A small circuit board sits at the right of our contest robot's frame. Its outer edge rests on a side rail; your piece carries the inner edge. Take as datum the point midway between two cross rails, on their underside. The rails are 13 mm wide and centred 50 mm behind and 50 mm ahead of it. Each has a blind 4 mm hole, 6.3 mm deep, in its underside on your centreline.

The board is 1.6 mm thick and stands on 8 mm spacers whose feet are level with the datum. Its two inner holes, 3.2 mm, lie on your centreline 11.5 mm behind and 36.5 mm ahead. Pushing a plug in puts 21 N down on this edge, close to the rear hole. Indoor use. We need one this year.

The spacers stand level with the rails' underside, so the piece hangs below the rails and its glue works in tension. The rear lap takes 21 × 0.615 = 13 N on 130 mm², or 0.1 MPa, which wood glue holds easily.

I use a 10 x 10 mm pine strip, 120 mm long, crosscut and drilled in a jig. It runs 3.5 mm past each rail's outer face, so both laps are full. At the rear board hole the bending is 21 × 38.5 × 61.5 / 100 = 500 N mm, about 4 MPa with the hole taken off the section.

Two 4 mm holes, 6.3 mm deep, take 12 mm dowels shared with the rails. Two 2 mm pilots, 7 mm deep, take 2.9 x 16 screws, which reach 6.4 mm into the wood after board and spacer.

The model, in FreeCAD:

```python
"""Board bearer. The origin is the strip's middle, 5 mm below the brief's datum; Y points ahead and Z up.

RAIL_TOP, CROSS_YS and SMALL_AT are places on the whole robot, not from that datum.
"""

import math
import FreeCAD as App
import Part
from FreeCAD import Vector

STRIP = 10
DOWEL_D = 4
DOWEL_L = 12
POINT = 118  # drill point
RAIL_TOP = 161
CROSS_YS = (62.5, 162.5)
NYLON_SPACER = 8
SMALL_AT = Vector(119, 125, RAIL_TOP + NYLON_SPACER)
SMALL_HOLE_YS = (SMALL_AT.y - 24, SMALL_AT.y + 24)
BOARD_BEARER_L = 120
BOARD_BEARER_Y = sum(CROSS_YS) / 2


def drill(piece, mouth, d, depth):
    """Sinks a blind hole, with the drill's point, down into the piece."""
    point = d / 2 / math.tan(math.radians(POINT / 2))
    bore = Part.makeCylinder(d / 2, depth, mouth - Vector(0, 0, depth))
    tip = Part.makeCone(0, d / 2, point, mouth - Vector(0, 0, depth + point))
    return piece.cut(bore).cut(tip)


part = Part.makeBox(STRIP, BOARD_BEARER_L, STRIP, Vector(-STRIP / 2, -BOARD_BEARER_L / 2, -STRIP / 2))
for y in CROSS_YS:
    part = drill(part, Vector(0, y - BOARD_BEARER_Y, STRIP / 2), DOWEL_D, DOWEL_L / 2 + 0.3)
for y in SMALL_HOLE_YS:
    part = drill(part, Vector(0, y - BOARD_BEARER_Y, STRIP / 2), 2, 7)

result = part.removeSplitter()
Part.show(result)
```
